- Joins a drone's hollow tail panel to the round metal shank that plugs it onto the boom.
- Datum: shank axis, and the tail's leading edge; aft is positive.
- Shank: 25.2 mm in diameter, along the axis, ending 32 aft.
- Panel: 160 mm chord, about 16 mm thick outside, 0.8 mm skins. It starts at the shank and runs off square to it.
- Spar: 3 mm plywood at 29 to 32 aft. Its tenon, 8 mm high, must reach through to a notch in the shank.
- A servo lead crosses at 59 aft.
- The skins have a sharp inner crease where they meet the body round the shank.
- Load: 15 N of air load at mid-panel, about 3.3 N m at the root.
- 400 a year, the same piece left and right.

One face of this rib is flat and meets the spar's end, another wraps a cylinder, and its edges follow a wing section. Flat-cut plywood can't do that in one piece: its groove and reliefs would have to be milled. So it is printed in PA12 powder.

Measured along the panel, the rib lies between 11 and 18 mm from the shank's axis. A groove of 25.4 mm diameter takes up its whole inner side, so it saddles the shank with a 0.1 mm glue gap, and 5.3 mm of material remains along the groove's middle, 4 mm at the rim of the nose. The 3.3 N m or so at the root thus spreads into glue on shank, spar and both skins.

A slot of 3.3 x 8.3 mm passes the spar's tenon, which sets the panel's angle on the shank. Near the shank the edges are relieved by 0.7 mm to clear the skins' creases. Two slots of 24 x 7.5 mm follow, the first for the servo lead. The section is symmetric, so the rib turns over for the other side.

The model, in build123d:

```python
"""Tail root rib. Saddles the shank, and ties it to the spar and to both skins.

The shank's axis is x = 0, z = 0, and the panel runs off toward -x. y runs aft, with the tail's leading edge at 1249.
"""

import functools
import math
from build123d import *

GLUE = 0.08
PLY = 3
FLAP_CHORD, FLAP_END_GAP, HINGE_GAP = 42, 1, 0.4
SERVO_Z = 6.1
SERVO_SHAFT_Y = 8
LINK_X = 19
TAIL_Y = 1249
TAIL_WALL = 0.8
TAIL = [(-2.2, 0, 2.2), (6, 4.9, 25), (28, 8.3, 110), (96, 6.6, 100), (160, 0.65, 0)]  # half section: behind the nose, height, corner radius
TAIL_POD_D = 27
TAIL_POD_FROM = 1238
RUDDER_FROM, RUDDER_LENGTH, RUDDER_SERVO = 32, 380, (122, 94)
TAIL_SPAR = 1278
TAIL_TENON, TAIL_RIB, TAIL_RIB_END = 8, (-18, -9), 1352  # the spar's tenon passes the root rib into the shank's notch; the faces of the rib's blank along the panel, of which the groove takes the inner one away


def block(x0, x1, y0, y1, z0, z1):
    return Solid.make_box(abs(x1 - x0), abs(y1 - y0), abs(z1 - z0), Plane((min(x0, x1), min(y0, y1), min(z0, z1))))


def rod(d, start, way, length):
    return Solid.make_cylinder(d / 2, length, Plane(Vector(start), z_dir=way))


def grown(face, by):
    return Face(face.outer_wire().offset_2d(by))


TAIL_TRAILING = TAIL_Y + TAIL[-1][0]


@functools.cache
def tail_section(inset=0.0):
    """The tail's section, with y of the aircraft along x."""
    corners = [(TAIL_Y + y, z, r) for y, z, r in TAIL]
    with BuildSketch() as section:
        Polygon(*[(y, -z) for y, z, _ in corners], *[(y, z) for y, z, _ in corners[:0:-1]], align=None)
        for y, _, r in corners[:-1]:
            fillet([v for v in section.vertices() if abs(v.X - y) < 1e-6], r)
    face = section.sketch.face()
    return grown(face, -inset) if inset else face


class Flap:
    """An aileron or a ruddervator on the left side. Its frame lies on the trailing edge at one end, with x along the hinge and z toward the hinge's skin."""

    def __init__(self, frame, length, top, bottom, bay):
        self.frame, self.length, self.top, self.bottom, self.bay = frame, length, top, bottom, bay  # top, bottom: height at the edge, slope
        self.lean = math.degrees(math.atan(top[1]))
        self.hinge = frame * Location((length / 2, -FLAP_CHORD, top[0] + top[1] * FLAP_CHORD))  # the middle of the hinge line
        self.depth = top[0] + bottom[0] + (top[1] + bottom[1]) * FLAP_CHORD
        self.shaft = (self.hinge.inverse() * bay * Location((LINK_X, SERVO_SHAFT_Y, SERVO_Z))).position  # of the servo, seen from there
        self.reach = math.hypot(self.shaft.Y, self.shaft.Z)

    def notch(self):
        """What is cut out of the fixed skins for it."""
        return block(-FLAP_END_GAP, self.length + FLAP_END_GAP, -FLAP_CHORD - HINGE_GAP, 5, -14, 14).moved(self.frame)


_rear = (TAIL[-1][1], (TAIL[3][1] - TAIL[4][1]) / (TAIL[4][0] - TAIL[3][0]))
_middle = (TAIL[2][1] - TAIL[3][1]) / (TAIL[3][0] - TAIL[2][0])
RUDDER = Flap(Location((-RUDDER_FROM - RUDDER_LENGTH, TAIL_TRAILING, 0)), RUDDER_LENGTH, _rear, _rear,
              Location((-RUDDER_FROM - RUDDER_SERVO[0], TAIL_TRAILING - RUDDER_SERVO[1], -TAIL[3][1] - _middle * (TAIL[3][0] - TAIL[4][0] + RUDDER_SERVO[1])),
                       (math.degrees(math.atan(_middle)), 0, 0)))
TAIL_LEAD_Y = RUDDER.bay.position.Y - 7

with BuildPart() as rib:
    with BuildSketch(Plane.YZ.offset(TAIL_RIB[0])):
        add(tail_section(TAIL_WALL + GLUE))
        Rectangle(2 * TAIL_RIB_END, 40, mode=Mode.INTERSECT)
        with Locations((TAIL_SPAR + PLY / 2, 0)):
            Rectangle(PLY + 0.3, TAIL_TENON + 0.3, mode=Mode.SUBTRACT)
        with Locations((TAIL_LEAD_Y, 0), (TAIL_LEAD_Y + 28, 0)):
            SlotOverall(24, 7.5, mode=Mode.SUBTRACT)  # servo lead
    extrude(amount=TAIL_RIB[1] - TAIL_RIB[0])
    bore, crease = [rod(d, (0, TAIL_POD_FROM, 0), (0, 1, 0), TAIL_RIB_END - TAIL_POD_FROM + 1) for d in (TAIL_POD_D - 2 * TAIL_WALL, TAIL_POD_D + 1)]
    core = Solid.extrude(Plane.YZ * tail_section(TAIL_WALL + 0.8), (TAIL_RIB[0], 0, 0))
    add([bore, crease.cut(core)], mode=Mode.SUBTRACT)  # it clears the skins' creases

result = rib.part
```
